A front arm carries one motor of a quadcopter and is the part that a crash breaks. The same item must serve left and right.

Right side, datum at frame centre, nose toward -y, mm:
- Motor axis (105, -38.5); four M3 on a 16 circle, shaft end needs a 6 hole. Thrust 20 N upward; movement under 1 mm in flying kits.
- The root is clamped between two plates 6 apart by M3 screws at (26, -18) and (13, -27). The plates end 74 from the motor.
- A locating cross at the centre, 32 × 22 with limbs 6 wide, stops the root.
- Screw heads at (15.25, -15.25) and (10, -10) need a clear diameter of 6. The arm must slide out past them, 13° ahead of the cross axis.
- A soft tip guard has a pocket 3.4 high at mid-thickness, from 9.6 beyond the motor axis.

3,000 a year. First lot from store sheet, for fitting, not flight.

The arm is its own spacer, so it is 6 mm thick, routed from sheet on both faces. Both faces are alike: turned over, a right arm is a left one.

The shank tapers from 12.4 mm at the plates to 9.4 mm near the motor, as the moment falls. At the plates' edge 20 N × 74 mm = 1,480 N·mm gives 20 MPa. Stiffness settles the sheet. Carbon/epoxy of 55 GPa bends about 0.24 mm. The fitting lot's phenolic laminate, a seventh as stiff, would bend 1.7 mm, so it stays on the bench.

The root follows the cross with 0.05 mm of play. A notch along the arm's own direction, 3 mm clear round each screw's centre, lets it slide past the heads. Chamfers of 0.3 mm lead it back between the plates.

Beyond 9.5 mm from the motor axis both faces step down to a 3.2 mm tongue for the guard. The motor holes are 3.1 mm.

CAD program (FreeCAD, mm):

```python
"""Front arm, right side. The origin is on the motor's axis at mid-thickness, not at the frame's centre; x runs outward along the arm, z is up."""

import math
import FreeCAD as App
import Part
from FreeCAD import Vector

ARM_T = 6
EDGE_BREAK = 0.3
M3_CLEAR = 3.2
STACK_LARGE, STACK_SMALL = 30.5, 20  # flight controller patterns, M3
MOTOR_PCD, MOTOR_HOLE, MOTOR_RELIEF = 16, 3.1, 6  # 16 x 16 motor cross, M3; four M3 x 9 screws bear on the arm and enter the motor by 3
HEAD_ROOM = 6  # round the head of a buyer's M3 motor or stack screw
POST_X, POST_Y = 13, 27  # inner clamp screw, beside and ahead of the frame's centre
FRONT_NUT = (26, -18)
FRONT_MOTOR, FRONT_SWEEP = (105, -38.5), -13
NECK_X, NECK_HALF = -15.5, 4.7
MOTOR_PAD = [(NECK_X, -NECK_HALF, 10), (-5.5, -11.6, 2), (-1.8, -8.2, 2), (1.2, -8.2, 2), (6.2, -10.9, 1.6), (10.5, -8, 2),
             (17.2, -8, 1.6), (19.1, -5.9, 1), (6.5, 10.9, 1.6), (1.2, 8.2, 2), (-1.8, 8.2, 2), (-5.5, 11.6, 2), (NECK_X, NECK_HALF, 10)]
PAD_WINDOW = [(5.3, 0, 0.8), (11, -3.8, 0.8), (11, 3.8, 0.8)]
TONGUE_X, TONGUE_T = 9.5, 3.2  # the tip is stepped down on both faces, and plugs into its guard
FRONT_SHANK = (-74, 6.2)
FRONT_SWELL_X = -44
SWELL_IN, SWELL_OUT, SWELL_H, SWELL_BEVEL = 18, 7, 1.5, 30  # faceted swelling on both edges of a shank
KEY_HALF = 3
KEY_X = 16
KEY_R = 1.6
KEY_PLAY = 0.05
WAIST_X, SPINE_X = 22.8, 6.5
NOTCH_R, NOTCH_MOUTH_R = HEAD_ROOM / 2, 0.5
ROOT = [(WAIST_X, KEY_PLAY, 0), (KEY_X + KEY_PLAY, KEY_PLAY, 0.5), (KEY_X + KEY_PLAY, KEY_HALF + KEY_PLAY, KEY_R),
        (KEY_HALF + KEY_PLAY, KEY_HALF + KEY_PLAY, KEY_R), (KEY_HALF + KEY_PLAY, 11.5, 2), (SPINE_X, 14, 2), (SPINE_X, 25, 2)]
FRONT_ROOT_AHEAD = [(9.5, -32, 2), (14.8, -32, 2), (21, -27.5, 5)]
FRONT_ROOT_BEHIND = [(28, -10, 5), (WAIST_X, -6.5, 2)]


def rounded_corner(before, corner, after):
    """Where a corner's arc begins, its middle and where it ends; a sharp corner is one point."""
    at, radius = Vector(*corner[:2]), sum(corner[2:])
    if not radius:
        return [at]
    back, on = [(Vector(*p[:2]) - at).normalize() for p in (before, after)]
    half = back.getAngle(on) / 2
    reach = radius / math.tan(half)
    return [at + back * reach, at + (back + on).normalize() * (radius / math.sin(half) - radius), at + on * reach]


def plate(corners):
    """A closed outline through corners (x, y) or (x, y, radius), as thick as the arm."""
    bends = [rounded_corner(corners[k - 2], corners[k - 1], corners[k]) for k in range(len(corners))]
    edges = []
    for bend, following in zip(bends, bends[1:] + bends[:1]):
        if len(bend) > 1:
            edges.append(Part.Arc(*bend).toShape())
        edges.append(Part.LineSegment(bend[-1], following[0]).toShape())
    face = Part.Face(Part.Wire(edges))
    face.translate(Vector(0, 0, -ARM_T / 2))
    return face.extrude(Vector(0, 0, ARM_T))


def flip_y(corners):
    return [(x, -y, *rest) for x, y, *rest in reversed(corners)]


def pair(x, y):
    return [(x, y), (-x, y)]


def square(side):
    return pair(side / 2, -side / 2) + pair(side / 2, side / 2)


def on_arm(motor, sweep, corners):
    """Corners of the frame, in the coordinates of a right arm."""
    turn = App.Rotation(Vector(0, 0, 1), -sweep)
    points = [(turn.multVec(Vector(x - motor[0], y - motor[1], 0)), rest) for x, y, *rest in corners]
    return [(p.x, p.y, *rest) for p, rest in points]


MOTOR_HOLES = square(MOTOR_PCD * math.cos(math.radians(45)))


def shank_edge(shank, swell_x, side):
    """A placement on one edge of a shank, at its swelling: x runs along the edge, z is up."""
    root, neck = Vector(shank[0], side * shank[1], 0), Vector(NECK_X, side * NECK_HALF, 0)
    at = root + (neck - root) * ((swell_x - root.x) / (neck.x - root.x))
    return App.Placement(at, App.Rotation(Vector(1, 0, 0), neck - root))


def swelling(side):
    """The faceted swelling, on the x axis, standing out to that side."""
    edge = ARM_T / 2 - EDGE_BREAK
    land = edge - SWELL_H / math.tan(math.radians(SWELL_BEVEL))
    swell = plate([(-SWELL_IN, 0), (0, side * SWELL_H), (SWELL_OUT, 0), (SWELL_OUT, -side), (-SWELL_IN, -side)])
    half = [(-side, edge), (0, edge), (side * SWELL_H, land)]
    section = half + flip_y(half)
    profile = Part.makePolygon([Vector(-SWELL_IN, y, z) for y, z in section + section[:1]])
    return swell.common(Part.Face(profile).extrude(Vector(2 * SWELL_IN, 0, 0)))


def arm(corners, shank, swell_x, holes, window):
    """Both faces are alike, so that a left arm is a right arm turned over. The chamfer leads the root in between the plates."""
    part = plate(corners)
    part = part.makeChamfer(EDGE_BREAK, [e for e in part.Edges if e.BoundBox.ZLength < EDGE_BREAK])
    for z in (TONGUE_T / 2, -TONGUE_T / 2 - ARM_T):
        part = part.cut(Part.makeBox(MOTOR_PCD, 2 * MOTOR_PCD, ARM_T, Vector(TONGUE_X, -MOTOR_PCD, z)))
    for side in (1, -1):
        part = part.fuse(swelling(side).transformed(shank_edge(shank, swell_x, side).toMatrix())).removeSplitter()
    part = part.cut(plate(window))

    drills = [(0, 0, MOTOR_RELIEF / 2)]
    drills += [(x, y, MOTOR_HOLE / 2) for x, y in MOTOR_HOLES]
    drills += [(x, y, M3_CLEAR / 2) for x, y in holes]
    for x, y, radius in drills:
        part = part.cut(Part.makeCylinder(radius, 2 * ARM_T, Vector(x, y, -ARM_T)))
    for x, y in holes:
        for face in (1, -1):
            part = part.cut(Part.makeCone(M3_CLEAR / 2 + EDGE_BREAK, M3_CLEAR / 2, EDGE_BREAK,
                                          Vector(x, y, face * ARM_T / 2), Vector(0, 0, -face)))
    return part


def notched_root(motor, sweep, way, corners):
    """A notch runs along the arm round the screw heads of either board stack, so that the arm slides out while the boards stay."""
    root = on_arm(motor, sweep, corners)
    xs, ys = zip(*on_arm(motor, sweep, [(s / 2, way * s / 2) for s in (STACK_LARGE, STACK_SMALL)]))
    end, high, low = max(xs) + NOTCH_R, max(ys) + NOTCH_R, min(ys) - NOTCH_R

    def mouth(y):
        a, b = next((a, b) for a, b in zip(root, root[1:]) if a[1] > y >= b[1])
        return a[0] + (b[0] - a[0]) * (y - a[1]) / (b[1] - a[1]), y, NOTCH_MOUTH_R

    notch = [mouth(high), (end, high, NOTCH_R), (end, low, NOTCH_R), mouth(low)]
    return [c for c in root if c[1] > high] + notch + [c for c in root if c[1] < low]


FRONT_HOLES = on_arm(FRONT_MOTOR, FRONT_SWEEP, [FRONT_NUT, (POST_X, -POST_Y)])

x, half = FRONT_SHANK
root = notched_root(FRONT_MOTOR, FRONT_SWEEP, -1, FRONT_ROOT_BEHIND + flip_y(ROOT)[::-1] + FRONT_ROOT_AHEAD)

result = arm([(x, -half, 10), *MOTOR_PAD, (x, half, 10), *root], FRONT_SHANK, FRONT_SWELL_X, FRONT_HOLES, PAD_WINDOW)
Part.show(result)
```
